Background: a bought two-finger gripper has a bare metal plate at the end of each finger. We need the jaw that screws onto it and touches the goods, such as bottles, boxes and tools.

Measured from the finger's last pivot, inward to the other jaw and forward along the finger:
- The plate's face lies 17 mm inward and ends 46 mm forward. It is 15 mm wide and 6 mm thick, with two 3.4 mm holes, 22 and 38 mm forward.
- The two jaws must meet 31.5 mm inward.
- A moving joint lies behind the jaw, up to 11.5 mm forward.
- The finger is 27 mm wide.
- The jaw should reach at least 70 mm forward and be slim at the tip, to get between things.
- Grip force: up to 120 N at the tip.

It wears and must be cheap to replace. Six a year, plus spares.

A wearing part in small numbers, with spares on demand, suits a plain print in PETG.

The jaw is a block as wide as the finger, 27 mm. It starts 15 mm forward of the pivot, 3.5 mm clear of the moving joint, and ends at 82 mm. The grip face is flat and lies on the meeting plane, which makes the root 31.5 − 17 = 14.5 mm thick. From 50 mm forward the back slopes in, down to 9.5 mm at the tip.

The plate backs the jaw up to 46 mm. Beyond that, 120 N at the tip bends it by 120 × 36 = 4,320 N·mm; over 27 × 14.5² / 6 = 946 mm³ that is 4.6 MPa, little even for printed PETG.

Two 2.3 mm holes take 2.9 mm tapping screws from behind. They stop 3.5 mm short of the grip face, so no metal touches the goods.

CAD program (CadQuery, mm):

```python
"""Gripper jaw."""

import cadquery as cq

JAW_FACE = 31.5
TIP_SCREWS = [(0, 22), (0, 38)]


def make_gripper_jaw():
    jaw = (
        cq.Workplane("XZ")
        .polyline([(-17, 15), (-17, 50), (-22, 82), (-JAW_FACE, 82), (-JAW_FACE, 15)])
        .close()
        .extrude(13.5, both=True)
        .faces(">Z")
        .edges(">X")
        .fillet(2)
    )
    screws = cq.Workplane("YZ", origin=(-17, 0, 0)).pushPoints(TIP_SCREWS).circle(2.3 / 2).extrude(-11)
    return jaw.cut(screws)


result = make_gripper_jaw()
```
